- Role: joins a floor robot's squeegee beam to the pivot on which it rocks ±2°. The beam must come off by hand.
- Datum: the beam's top face at its middle, midway between two pivot lugs; x to the rear, y to the right.
- Lugs: welded on top, 10 thick, outer faces at x ±22, feet 36 wide.
- Hand knobs: M8, into threads in the beam at x 6, y ±135.
- Suction elbow: 46 across, rises from the beam at x 11, y -85.
- Two arms pass above at y ±32 to ±42; this part's top face is their stop when the beam rocks.
- The beam's top is slightly curved: at y ±135 it spans x -16 to 29.
- Load: the beam's 150 N, three times that over a threshold.
- Dirty water and detergent. 300 a year.

A flat plate does all of this: lugs on top, knobs through its ends, and a plain face for the arms to land on. I cut it from 6 mm stainless 304, which welds to the lugs and needs no paint.

It is 310 mm long. The middle is 76 mm wide, to carry both lug feet and reach under the arms. The ends taper to 40 mm, which lies on the beam's top; beside the knobs the front edge still overhangs it by 5 mm, which does no harm. The knobs pass through 9 mm holes.

The elbow needs a 50 mm hole, and at x 11 that hole breaks out through the rear edge. A neck about 20 mm wide remains in front of it. With 450 N shared by two knobs, 225 N × 50 mm = 11 N m on 117 mm³ gives about 95 MPa, which the steel bears.

Left plain, the break-out would have two sharp points of about 36° on the rear edge, one of them about 40 mm from the axis of a knob that is turned by hand. Both are rounded to a radius of 3 mm. That widens the gap in the rear edge from 29 to 38 mm and takes nothing from the neck.

The model, in build123d:

```python
"""Beam mount. The brief's datum lies at x 633, y 0, z 0."""

from build123d import *

def grid(xs, ys):
    return [(x, y) for x in xs for y in ys]


MOUNT_T = 6
PORT_AT = (644, -85)
KNOBS_AT = grid([639], [-135, 135])
CUT = Mode.SUBTRACT
UP = (Align.CENTER, Align.CENTER, Align.MIN)
CLEAR = {3: 3.4, 4: 4.5, 5: 5.5, 6: 6.6, 8: 9, 10: 11}  # clearance holes


def holes(d, at, z0, z1, plane=Plane.XY):
    with Locations(*[plane.location * Pos(x, y, z0) for x, y in at]):
        Cylinder(d / 2, z1 - z0, align=UP, mode=CUT)


def outline(points, r=0):
    """A polygon with rounded corners."""
    with BuildSketch() as shape:
        with BuildLine():
            Polyline(*points, close=True)
        make_face()
        if r:
            fillet(shape.vertices(), r)
    return shape.sketch


def mirrored(half):
    """The points of an outline from those of its +y half."""
    return half + [(x, -y) for x, y in half[::-1] if y]


def prism(shape, z0, z1, mode=Mode.ADD, plane=Plane.XY):
    extrude(plane.offset(z0) * shape, z1 - z0, dir=plane.z_dir, mode=mode)


def flat(shape, t, *drilled):
    """A plate with holes, given as (diameter, places)."""
    with BuildPart() as plate:
        prism(shape, 0, t)
        for d, at in drilled:
            holes(d, at, 0, t)
    return plate.part


with BuildPart() as mount:
    add(flat(outline(mirrored([(591, 60), (617, 155), (657, 155), (667, 60)]), 6), MOUNT_T, (50, [PORT_AT]), (CLEAR[8], KNOBS_AT)))
    # the two points where the elbow's hole breaks out, near a hand knob
    fillet([e for e in mount.edges().filter_by(Axis.Z) if (e @ 0.5 - Vector(*PORT_AT, MOUNT_T / 2)).length < 26], 3)

result = mount.part
```
